The swinging half of a lockable tube hinge is needed for a boat's mast and motor arms, 160 a year. Distances run from the parting face, upward into the swinging tube.

Below the face, the fixed half offers a slot 8.1 mm wide and 15.05 mm deep. A 3 mm pin crosses it, 11 mm off the axis and 11 mm down. The fixed barrel is 31 mm across.

The collar has a 31.1 mm bore and 10 mm of M30 x 1.5 internal thread, which covers 9 to 19 mm when locked. It must back off 16.5 mm to free the hinge, and stay on. An O-ring, 27.5 mm bore and 2 mm cord, must rub in the collar's plain bore.

The tube starts at 29 mm, with 25 mm outside and 22 mm bore. One wall has a 4.1 mm rivet hole 13 mm from that end, on the hinge pin's side in the mast and a quarter turn from it in the arms. Cables of 6.8 and 4 mm pass inside. The locked joint carries 32 N m, outdoors and wet.

Backing off moves the collar's thread to 25.5 mm, so I run the external thread up to the tube at 29 mm. That keeps 3.5 mm engaged, end chamfer included, so the collar stays on.

Below the thread, a 31 mm barrel 6 mm long continues the fixed half's. Between them a groove 27.7 mm across and 3 mm wide gives the thread its run-out and holds the O-ring. The ring stands 31.7 mm across there, so the collar squeezes it by 0.3 mm a side.

The blade is 8 mm thick, for 0.1 mm of total play in the slot. It is rounded at 4 mm about a 3.1 mm eye, which turns freely on the pin.

A 16 mm bore passes the cables. The 21.8 mm spigot is glued and riveted into the tube; at 32 N m it sees 44 MPa. The piece is turned from 6061-T6, its blade milled, then anodised.

CAD program (build123d, mm):

```python
"""Mast tongue."""

from build123d import *

TUBE_D = 25
TUBE_WALL = 1.5
BOND_GAP = 0.2
RIVET_HOLE = 4.1
RIVET_EDGE = 13
SPIGOT_L = 28
SPIGOT_WALL = 3
BARREL_D = 31
FOLD_BORE = 16
MOUTH_R = 7.8
MOUTH_OFFSET = 1.5
TONGUE_BARREL, RELIEF_D, RELIEF_W, TONGUE_L = 6, 27.7, 3, 29
TONGUE_W = 8
FOLD_PIN_EYE = 3.1
PIN_Y, PIN_DEPTH, BLADE_R = 11, 11, 4
COLLAR_THREAD = 30
UP, DOWN = (Align.CENTER, Align.CENTER, Align.MIN), (Align.CENTER, Align.CENTER, Align.MAX)


def half_section(*points):
    """The sketch of a round piece: corners (radius, z)."""
    with BuildSketch(Plane.XZ) as section:
        Polygon(*points, align=None)
    return section.sketch


def spigot_d(tube_d):
    return tube_d - 2 * TUBE_WALL - BOND_GAP


def spigot_bore(tube_d):
    return tube_d - 2 * TUBE_WALL - 2 * SPIGOT_WALL


def cross_holes(z):
    """Rivet holes both ways across a spigot; those left empty key the epoxy."""
    return [Location((0, 0, z), turn) for turn in ((90, 0, 0), (0, 90, 0))]


FOLD_PIN_AT = Location((0, PIN_Y, -PIN_DEPTH), (0, 90, 0))
tube_d = TUBE_D

spigot, end, thread, start, blade = spigot_d(tube_d) / 2, TONGUE_L + SPIGOT_L, COLLAR_THREAD / 2, TONGUE_BARREL + RELIEF_W, PIN_DEPTH + BLADE_R
with BuildPart() as half:
    with BuildSketch(Plane.YZ):
        with Locations((PIN_Y, -PIN_DEPTH)):
            Circle(BLADE_R)
            Rectangle(2 * BLADE_R, PIN_DEPTH, align=(Align.CENTER, Align.MIN))
    extrude(amount=TONGUE_W / 2, both=True)
    Cylinder(BARREL_D / 2, 3 * blade, mode=Mode.INTERSECT)
    revolve(half_section((0, 0), (BARREL_D / 2, 0), (BARREL_D / 2, TONGUE_BARREL), (RELIEF_D / 2, TONGUE_BARREL), (RELIEF_D / 2, start), (thread, start),
                         (thread, TONGUE_L - 1), (thread - 1, TONGUE_L), (spigot, TONGUE_L), (spigot, end - 1), (spigot - 1, end), (0, end)), Axis.Z)
    Cylinder(FOLD_BORE / 2, 2 * end, mode=Mode.SUBTRACT)
    with Locations((0, 0, end)):
        Cylinder(spigot_bore(tube_d) / 2, SPIGOT_L, align=DOWN, mode=Mode.SUBTRACT)
    with Locations((0, -MOUTH_OFFSET, 0)):
        Cone(MOUTH_R, 0, MOUTH_R, align=UP, mode=Mode.SUBTRACT)
    with Locations(FOLD_PIN_AT):
        Cylinder(FOLD_PIN_EYE / 2, BARREL_D, mode=Mode.SUBTRACT)
    with Locations(*cross_holes(TONGUE_L + RIVET_EDGE)):
        Cylinder(RIVET_HOLE / 2, tube_d, mode=Mode.SUBTRACT)

result = half.part
```
